- A light-up ring between a toy robot's forearm and its claw. It must glow all round.
- Datum: the forearm's end face on the wrist axis; up is plus, x outward, y to the rear.
- Forearm: end face about 43 × 44 mm, wall 2 mm, bore 35.3 mm.
- Claw: its top face lies at −10.2. Its stem, 8.4 × 7.3 mm, passes up through the ring, centred at (10.4, −2.55), and carries the claw's load.
- Push rod: 5 × 3 mm, centred at (0.9, −4.1), sliding 4.1 mm.
- The rod's spring is 7.4 mm across. It stands in the ring and needs 16.5 mm below a collar at +8. It presses with 4 to 6 N.
- Lamp board: 8.5 × 18 × 1.2 mm, its long side along y, with one central hole for a 2.3 mm screw, centred at (−9, 0).
- Falls from 0.85 m. 60,000 a year.

Light has to leave all round and the toy will be dropped, which points to clear polycarbonate rather than acrylic. The ring is 46.6 mm across, so it stands a little proud of the forearm and its glow shows from the side.

It needs no fixing of its own. A 35 mm spigot enters the forearm by 2.2 mm, and the 9.9 mm body fills the gap above the claw with 0.3 mm to spare.

Solid, it would be slow to cool and would sink. So it is a cup with a 1.5 mm floor, an outer wall and a separate 1.2 mm spigot wall, tied by six ribs. The floor lies at −8.5, where the spring needs its seat.

Two slots pass rod and stem with about 0.1 mm all round. One boss carries the lamp board near the top. The mould parts at the widest line, halfway up, so both sides have draft.

The part in CadQuery (millimetres):

```python
"""Wrist ring."""

import math
import cadquery as cq

RIB = 1.2
DRAFT = 1
CORE_DRAFT = 0.7
LEAST_DRAFT = 0.55
COVE = 0.7
SCREW = 2.3
SCREW_LONG = 8
PILOT = 0.8 * SCREW
BOSS = 4.6
WELL_FLOOR = 1.2
PILOT_DEEP = SCREW_LONG - WELL_FLOOR + 0.8
WRIST_RING, WRIST_RING_HIGH, WRIST_SPIGOT = 46.6, 10, 35
PALM_Z = (-1.1, 2.4, 9.5)
ROD_Z = (2.6, 5.6)
ROD_X = 0.9
ROD_WIDE = 5
RING_FLOOR = -8.5
PALM_SCREW, PALM_STEM, CLAW_LAMP_AT = (10.4, 7), (8.4, 6.2), (-9, 0, -1.4)


def tan(degrees):
    return math.tan(math.radians(degrees))


def post(d, z0, z1, at, draft):
    """A round of diameter d at z0, narrowing down toward z1 by the draft."""
    high = z0 - z1
    cone = cq.Solid.makeCone(d / 2, d / 2 - high * tan(draft), high, cq.Vector(at[0], at[1], z0), cq.Vector(0, 0, -1))
    return cq.Workplane(obj=cone)


def sunk_pilot(at, face, deep=PILOT_DEEP):
    """A pilot hole that goes down from a face."""
    return post(PILOT + 0.08, face + 0.01, face - deep, at, LEAST_DRAFT)


ROD_MIDDLE = sum(ROD_Z) / 2

r, low, spigot = WRIST_RING / 2, -WRIST_RING_HIGH, WRIST_SPIGOT / 2

# The section (radius, z), with its corners rounded
points = [
    (0, low), (r - 1.4, low), (r - 0.1, low + 2.6), (r, low / 2), (r - 0.1, -2.4), (r - 1.1, -0.1), (r - 2.5, -0.1),
    (r - 2.7, RING_FLOOR), (spigot + 0.15, RING_FLOOR), (spigot, 2.2), (spigot - 1.2, 2.2),
    (spigot - 1.35, RING_FLOOR), (0, RING_FLOOR),
]
section = (
    cq.Sketch()
    .polygon(points + points[:1])
    .vertices(cq.selectors.BoxSelector((r - 0.15, low + 2.5, -1), (r - 0.05, -2.3, 1)))
    .fillet(3)
    .reset()
    .vertices(cq.selectors.BoxSelector((r - 1.5, low - 0.1, -1), (r - 1.3, low + 0.1, 1)))
    .fillet(1.2)
    .reset()
    .vertices(cq.selectors.BoxSelector((spigot - 1.5, RING_FLOOR - 0.1, -1), (r - 2.6, RING_FLOOR + 0.1, 1)))
    .fillet(COVE)
    .reset()
)
ring = cq.Workplane("XZ").placeSketch(section).revolve(360, (0, 0, 0), (0, 1, 0))

# Ribs between the spigot and the rim
rib_foot = RING_FLOOR - 0.5
rib_high = -0.6 - rib_foot
spread = 2 * rib_high * tan(CORE_DRAFT)
rib = (
    cq.Workplane("XY", origin=(spigot + 1.5, 0, rib_foot))
    .rect(4.2 + spread, RIB + spread)
    .workplane(offset=rib_high)
    .rect(4.2, RIB)
    .loft(ruled=True)
)
for a in range(15, 360, 60):
    ring = ring.union(rib.rotate((0, 0, 0), (0, 0, 1), a))

# Lamp boss, with a cove at its root and a pilot hole
ring = ring.union(post(BOSS, CLAW_LAMP_AT[2], RING_FLOOR - 0.5, CLAW_LAMP_AT, -DRAFT))
ring = ring.edges(cq.selectors.NearestToPointSelector((CLAW_LAMP_AT[0], CLAW_LAMP_AT[1], RING_FLOOR))).fillet(COVE)
ring = ring.cut(sunk_pilot(CLAW_LAMP_AT, CLAW_LAMP_AT[2]))

# Openings in the floor for the rod and the palm's stem
slot_high = RING_FLOOR + 1 - (low - 1)
rod_slot = (
    cq.Workplane("XY", origin=(ROD_X, -ROD_MIDDLE, low - 1))
    .rect(ROD_WIDE + 0.25, ROD_Z[1] - ROD_Z[0] + 0.25)
    .extrude(slot_high)
)
stem_slot = (
    cq.Workplane("XY", origin=(PALM_SCREW[0], -(PALM_STEM[1] + PALM_Z[0]) / 2, low - 1))
    .rect(PALM_STEM[0] + 0.2, PALM_STEM[1] - PALM_Z[0] + 0.2)
    .extrude(slot_high)
)

result = ring.cut(rod_slot).cut(stem_slot)
```
